At the moving end of an air-driven slide, one part gathers the guide's slider, the cylinder and the plate that carries a sanding head. With the origin in the plate's top face, at the centre of its recess, slider and cylinder joint both end 10 mm up: the slider has M5 threads at x −39.5 and −28, y ±7.5, and 4 mm dowels at x −39.5, y ±17, and its corners reach a radius of 51 mm; the joint has an M6 thread at x 10.5. The plate has a recess of 40.6 mm, 3.5 mm deep, and four M6 clearance holes on a 76 mm circle, the first at 45°. A rubber bellows of 109 mm bore is pulled on from below, after the slider's and the joint's screws are in, and its end rests 5 mm up. The cylinder pushes with up to 345 N, and the head's offset and drag add 25 N m. Make 200 a year.

Everything here refers to one axis and two parallel faces, so the disc is turned from 6061 in two chuckings, then drilled and slotted from below.

The floor is 10 mm thick and gives the plate's M6 screws full thread. The slider's screws sink 5.2 mm into it from below and the joint's screw 6.5 mm from the face of the pilot under it, so no head touches the plate. One dowel hole is round. The other is a 5 mm slot that points at it and takes up any error in their spacing.

A thin wall of 109 mm outside and 104 mm inside is the bellows' seat and clears the slider's corners by 1 mm. Under it a 114 mm rim, 5 mm high, holds the bellows' end. The cuff must stretch over this rim, by under 5%, so its lower edge has a 2 mm chamfer. A 40 mm pilot, 3 mm high, enters the plate's recess loosely.

CAD program (CadQuery, mm):

```python
"""Foot disc. It is screwed on in the open; the wide bellows is then stretched over its chamfered rim."""

import math
import cadquery as cq

LEAD = 0.5  # lead-in chamfer
PILOT_PLAY = 0.04  # comes off each pilot's diameter
CLEAR = {3: 3.4, 4: 4.5, 5: 5.5, 6: 6.6}
COUNTERBORE = {3: 6, 5: 10, 6: 11}
SEAT_D = 109
FOOT_D, FOOT_RIM, FOOT_H, FOOT_CHAMFER = 114, 5, 15, 2
FOOT_FLOOR, FOOT_POCKET, FOOT_PILOT_D, FOOT_PILOT_H, FOOT_PCD, FOOT_GRIP = 10, 104, 40, 3, 76, 4.8
CYLINDER_X = 10.5
FRAME_X = -20
DOWEL_D = 4
DOWEL_SLOT_L = 5  # the second dowel of each pair goes into a slot that points at the first
GUIDE_H = 13
SLIDER_X = FRAME_X - GUIDE_H
SLIDER_T = 13
SLIDER_SCREW_X, SLIDER_SCREW_Y, SLIDER_DOWEL_Y = (SLIDER_X - SLIDER_T / 2, SLIDER_X + 5), 7.5, 17


def polar(r, angle, centre=(0, 0)):
    return centre[0] + r * math.cos(math.radians(angle)), centre[1] + r * math.sin(math.radians(angle))


def bolt_circle(pcd, count, start=0, centre=(0, 0)):
    return [polar(pcd / 2, start + 360 * k / count, centre) for k in range(count)]


def broken(corners):
    """The points of a half section (r, z); a third number is that corner's chamfer."""
    points = []
    for before, here, after in zip(corners[-1:] + corners, corners, corners[1:] + corners[:1]):
        for other in (before, after) if len(here) > 2 else ():
            share = here[2] / math.dist(here[:2], other[:2])
            points.append((here[0] + (other[0] - here[0]) * share, here[1] + (other[1] - here[1]) * share))
        if len(here) == 2:
            points.append(here)
    return points


def top(z):
    return cq.Workplane("XY", origin=(0, 0, z))


def under(z):
    return cq.Workplane(cq.Plane(origin=(0, 0, z), xDir=(1, 0, 0), normal=(0, 0, -1)))


SLIDER_SCREWS = [(x, side * SLIDER_SCREW_Y) for x in SLIDER_SCREW_X for side in (1, -1)]
SLIDER_DOWELS = [(SLIDER_SCREW_X[0], side * SLIDER_DOWEL_Y) for side in (1, -1)]
FOOT_SCREWS = bolt_circle(FOOT_PCD, 4, 45)
FOOT_SECTION = [
    (0, -FOOT_PILOT_H), ((FOOT_PILOT_D - PILOT_PLAY) / 2, -FOOT_PILOT_H, LEAD), ((FOOT_PILOT_D - PILOT_PLAY) / 2, 0), (FOOT_D / 2, 0, FOOT_CHAMFER), (FOOT_D / 2, FOOT_RIM, 0.3),
    (SEAT_D / 2, FOOT_RIM), (SEAT_D / 2, FOOT_H, 1), (FOOT_POCKET / 2, FOOT_H), (FOOT_POCKET / 2, FOOT_FLOOR), (0, FOOT_FLOOR),
]

through = FOOT_FLOOR + FOOT_PILOT_H
foot = cq.Workplane("XZ").polyline(broken(FOOT_SECTION)).close().revolve(360, (0, 0, 0), (0, 1, 0))
foot = (
    foot.copyWorkplane(top(FOOT_FLOOR))
    .pushPoints(FOOT_SCREWS)
    .hole(CLEAR[6] if False else 6, FOOT_FLOOR)
    if False
    else foot.copyWorkplane(top(FOOT_FLOOR)).pushPoints(FOOT_SCREWS).hole(6, FOOT_FLOOR)
)
foot = foot.copyWorkplane(top(FOOT_FLOOR)).pushPoints(SLIDER_DOWELS[:1]).hole(DOWEL_D, FOOT_FLOOR)
# The slot lies along y: the dowel in it clocks the piece, and the other dowel alone sets the place along y.
foot = (
    foot.copyWorkplane(top(FOOT_FLOOR))
    .pushPoints(SLIDER_DOWELS[1:])
    .slot2D(DOWEL_SLOT_L, DOWEL_D, 90)
    .cutBlind(-FOOT_FLOOR)
)
foot = (
    foot.copyWorkplane(under(0))
    .pushPoints(SLIDER_SCREWS)
    .cboreHole(CLEAR[5], COUNTERBORE[5], FOOT_FLOOR - FOOT_GRIP, FOOT_FLOOR)
)
foot = (
    foot.copyWorkplane(under(-FOOT_PILOT_H))
    .pushPoints([(CYLINDER_X, 0)])
    .cboreHole(CLEAR[6], COUNTERBORE[6], through / 2, through)
)

result = foot
```
